The front of a child-sized exhibition robot's head, white, five a year. Measured from the neck's pitch axis (x forward, z up), it meets the skull along the plane x = 38 mm from z = 27 to 148, and along the level z = 148 above the brow. The skull's half width at x = 38 is about 38 mm at z = 27 and 88 mm at z = 100 and 148; its front at z = 148 is x = 101. An inner frame offers an M3 thread on each side at x = 50, y = ±62, z = 98, facing outward. Two oval eyes, 34 by 22 mm, sit at x = 79, y = ±42, z = 96, turned 21° outward and 13° down, and a camera 7 mm across and 18 mm long looks out through the right one. Besides its own weight it carries only the eyes and the camera, and it must come off alone, indoors, to reach the camera.

A doubly curved shell with pockets, bosses and a nose would need a costly mould, and five a year never repay one. I have it laser-sintered in PA12, then sanded and left white. The wall is 2 mm, enough for a part that carries only eyes and a camera.

Each eye drops into an oval pocket 0.5 mm larger than itself, with a 3 mm floor behind it to glue to. Behind the right eye a sleeve with a 7.5 mm bore guides the camera. On each side a 10 mm boss reaches in from the wall to the frame's end, so the screw pulls on a solid column and doesn't dent the cheek. The screw head sits in a 6 mm recess, 4 mm above the frame.

The edges stop 0.4 mm short of the seam, which leaves an even line against the skull. A shallow crease, 1.6 mm wide and 0.6 deep, draws the brows.

The model, in FreeCAD:

```python
"""Face."""

import FreeCAD as App
import Part
from FreeCAD import Vector
import math

RIGHT, LEFT = -1, 1
SIDES = {RIGHT: "right", LEFT: "left"}
CLEAR = {2: 2.2, 2.5: 2.7, 3: 3.4, 4: 4.5, 6: 6.6}
NYLON_PLAY = 0.5  # between a sintered piece and what goes into it
SEAM = 0.8
HEAD_ROWS = [(27, 53, -69, 72, (1.9, 2.3), -30), (32, 70, -83, 75, (1.9, 2.3), -33), (41, 88, -96, 78, (1.9, 2.3), -35),
             (56, 100, -103, 80, (2, 2.3), -35), (78, 102, -102, 83, (2.1, 2.4), -28), (100, 100, -97, 88, (2.2, 2.4), -19),
             (124, 96, -91, 96, (2.3, 2.4), -11), (217, 93, -86, 101, (2.4, 2.4), -7)]
CROWN, HEAD_WALL, HEAD_RIM, GROOVE = 69, 2, 1.6, (1.2, 0.6)
BROW, FACE_SEAM = 148, 38
BROW_CREASE, CREASE_WIDTH = [(0, 109), (14, 111), (36, 112), (54, 110), (66, 105)], 1.6  # over the eyes, from the nose outward: y, z
EYE = (34, 22)
EYE_AT = (79, 42, 96)
EYE_TURN = (21, 13)
EYE_SUNK = 3
NOSE_BASE, NOSE = 73, [(56, 78, 7), (61, 86, 9), (67, 93, 10), (74, 93, 9), (84, 91, 8), (96, 88, 7), (108, 86, 7)]  # height, ridge, half width
CAMERA = (7, 18)
FRAME_Z = 98
FACE_SCREW = (50, 62)
X, Y, Z = Vector(1, 0, 0), Vector(0, 1, 0), Vector(0, 0, 1)


def spline(points):
    """A smooth edge through the points."""
    curve = Part.BSplineCurve()
    curve.interpolate(points)
    return curve.toShape()


def clamped_spline(points, first, last):
    """A cubic edge through the points at parameters 0, 1, 2..., with these derivatives at its ends."""
    count = len(points)
    steps = [first, *(b - a for a, b in zip(points, points[1:])), last]
    bends = [b - a for a, b in zip(steps, steps[1:])]
    pivots = [2.0] + [4.0] * (count - 2) + [2.0]
    for i in range(1, count):
        bends[i] = bends[i] - bends[i - 1] * (1 / pivots[i - 1])
        pivots[i] -= 1 / pivots[i - 1]
    bends[-1] = bends[-1] * (1 / pivots[-1])
    for i in range(count - 2, -1, -1):
        bends[i] = (bends[i] - bends[i + 1]) * (1 / pivots[i])
    poles = [points[0], points[0] + first * (1 / 3),
             *(p - b for p, b in zip(points[1:-1], bends[1:-1])),
             points[-1] - last * (1 / 3), points[-1]]
    curve = Part.BSplineCurve()
    curve.buildFromPolesMultsKnots(poles, [4] + [1] * (count - 2) + [4], [float(k) for k in range(count)], False, 3)
    return curve.toShape()


def section(z, half, back, front, fullness, widest):
    """A level outline, symmetric in y. Fullness (front, back): 2 is an ellipse, 6 nearly square."""
    edges = []
    for high, power in zip((front - widest, back - widest), fullness):
        turns = [k * math.pi / 400 for k in range(401)]
        rise = [abs(math.sin(t)) ** (2 / power) if 0 < k < 400 else 0 for k, t in enumerate(turns)]
        fine = [Vector(widest + high * r, half * math.copysign(abs(math.cos(t)) ** (2 / power), math.cos(t)), z) for t, r in zip(turns, rise)]
        run = [0]
        for a, b in zip(fine, fine[1:]):
            run.append(run[-1] + (b - a).Length)
        points = [fine[0]]
        for k in range(1, 12):
            s = run[-1] * k / 12
            i = max(j for j in range(400) if run[j] <= s)
            points.append(fine[i] + (fine[i + 1] - fine[i]) * ((s - run[i]) / (run[i + 1] - run[i])))
        points.append(fine[-1])
        way = Vector(math.copysign(run[-1] / 12, high), 0, 0)
        edges.append(clamped_spline(points, way, way * -1))
    return Part.Wire(edges)


def rounded(row, depth):
    """Rows that close an end over depth as a dome."""
    z, half, back, front, fullness, widest = row
    return [(z + depth * (1 - math.sqrt(1 - f * f)), half * f, widest + (back - widest) * f, widest + (front - widest) * f, fullness, widest)
            for f in (0.08, 0.2, 0.3, 0.4, 0.5, 0.6, 0.7, 0.8, 0.87, 0.93, 0.97, 0.99, 1)]


def even(rows, count=26):
    """Rows at even steps, on curves that pass through the given ones and never overshoot them."""
    flat = [(*r[:4], *r[4], r[5]) for r in rows]
    steps = [math.hypot(b[0] - a[0], max(abs(v - u) for u, v in zip(a[1:4], b[1:4]))) for a, b in zip(flat, flat[1:])]
    rates = [[(v - u) / h for u, v in zip(a, b)] for a, b, h in zip(flat, flat[1:], steps)]
    slopes = [rates[0], *([2 * p * q / (p + q) if p * q > 0 else 0 for p, q in zip(a, b)] for a, b in zip(rates, rates[1:])), rates[-1]]
    out = []
    for i in range(count):
        s, k = i * sum(steps) / (count - 1), 0
        while k < len(steps) - 1 and s > steps[k]:
            s, k = s - steps[k], k + 1
        t, h = s / steps[k], steps[k]
        r = [(1 + 2 * t) * (1 - t) ** 2 * a + t * (1 - t) ** 2 * h * p + t * t * (3 - 2 * t) * b + t * t * (t - 1) * h * q
             for a, b, p, q in zip(flat[k], flat[k + 1], slopes[k], slopes[k + 1])]
        out.append((*r[:4], (r[4], r[5]), r[6]))
    return out


def smooth(rows, wall, dome):
    """A loft along z with a domed top and an open foot. With a wall: the room inside it."""
    def slope(k, i):
        a, b = rows[max(k - 1, 0)], rows[min(k + 1, len(rows) - 1)]
        return (b[i] - a[i]) / (b[0] - a[0])

    inner = [(r[0], *(r[i] + way * wall * math.hypot(1, slope(k, i)) for i, way in ((1, -1), (2, 1), (3, -1))), *r[4:]) for k, r in enumerate(rows)]
    top = rounded((inner[-1][0] - wall, *inner[-1][1:]), wall - dome)[::-1]
    first = [(inner[0][0] - 0.3 * bool(wall), *inner[0][1:])]
    return Part.makeLoft([section(*r) for r in even(first + inner[1:-1] + top)], True, False, False, 8)


def head_body(wall):
    return smooth(HEAD_ROWS, wall, CROWN)


def eye_place(side):
    """On the face, with z looking out and x level."""
    x, y, z = EYE_AT
    turn = App.Rotation(Z, side * EYE_TURN[0]) * App.Rotation(Y, EYE_TURN[1]) * App.Rotation(Y, Z, X)
    return App.Placement(Vector(x, side * y, z), turn)


def eye_oval(side, half_width, half_height, sunk):
    """An oval block, 14 long, that starts sunk below the eye's place and goes outward."""
    outline = Part.Ellipse(Vector(0, 0, -sunk), half_width, half_height).toShape()
    block = Part.Face(Part.Wire([outline])).extrude(Vector(0, 0, 14))
    return block.transformed(eye_place(side).toMatrix())


def eye_bore(side, diameter, depth):
    """A cylinder that goes in from the eye's place, against its z."""
    return Part.makeCylinder(diameter / 2, depth, Vector(0, 0, -depth)).transformed(eye_place(side).toMatrix())


FACE_MOUNTS = [(Vector(FACE_SCREW[0], s * FACE_SCREW[1], FRAME_Z), Vector(0, s, 0)) for s in (-1, 1)]
SHELL_SEAT = 4


def face_region(grow):
    return Part.makeBox(100, 240, 160, Vector(FACE_SEAM - grow, -120, BROW + grow - 160))


def neck_opening():
    """Trims the lower rim of a shell upright."""
    z, half, back, front, fullness, widest = HEAD_ROWS[0]
    outline = section(z - 1, half - HEAD_RIM, back + HEAD_RIM, front - HEAD_RIM, fullness, widest)
    return Part.Face(outline).extrude(Z * 6)


def nose_section(z, ridge, half):
    flank = [(NOSE_BASE + up * (ridge - NOSE_BASE), out * half) for up, out in ((0, 2.6), (0.35, 1.4), (0.8, 0.7))]
    points = [Vector(x, -y, z) for x, y in flank] + [Vector(ridge, 0, z)] + [Vector(x, y, z) for x, y in flank[::-1]]
    corner = Vector(NOSE_BASE - 8, 0, z)
    return Part.Wire([spline(points),
                      Part.LineSegment(points[-1], corner).toShape(),
                      Part.LineSegment(corner, points[0]).toShape()])


backing = eye_oval(RIGHT, EYE[0] / 2 + 2, EYE[1] / 2 + 2, EYE_SUNK + 3)
backing = backing.fuse(eye_bore(RIGHT, CAMERA[0] + 4, EYE_SUNK + 10))  # sleeve for the camera
left_backing = eye_oval(LEFT, EYE[0] / 2 + 2, EYE[1] / 2 + 2, EYE_SUNK + 3)

line = [(-y, z) for y, z in BROW_CREASE[:0:-1]] + BROW_CREASE
upper, lower = ([Vector(FACE_SEAM, y, z + k * CREASE_WIDTH / 2) for y, z in line] for k in (1, -1))
crease = Part.Face(Part.Wire([
    spline(upper),
    Part.LineSegment(upper[-1], lower[-1]).toShape(),
    spline(lower),
    Part.LineSegment(lower[0], upper[0]).toShape(),
])).extrude(X * 70)

face = head_body(0)
face = face.cut(crease.cut(head_body(GROOVE[1])))
nose = Part.makeLoft([nose_section(*row) for row in NOSE], True, False, False, 8)
face = face.fuse(nose)

room = head_body(HEAD_WALL)
for point, way in FACE_MOUNTS:
    room = room.cut(Part.makeCylinder(5, 40, point, way))
room = room.cut(backing).cut(left_backing)
face = face.cut(room)
face = face.cut(neck_opening())
face = face.common(face_region(-SEAM / 2))

for side in SIDES:
    face = face.cut(eye_oval(side, (EYE[0] + NYLON_PLAY) / 2, (EYE[1] + NYLON_PLAY) / 2, EYE_SUNK))
face = face.cut(eye_bore(RIGHT, CAMERA[0] + NYLON_PLAY, 20))
for point, way in FACE_MOUNTS:
    face = face.cut(Part.makeCylinder(6 / 2, 50 - SHELL_SEAT, point + way * 50, way * -1))
    face = face.cut(Part.makeCylinder(CLEAR[3] / 2, 50, point + way * 50, way * -1))

result = face
Part.show(result)
```
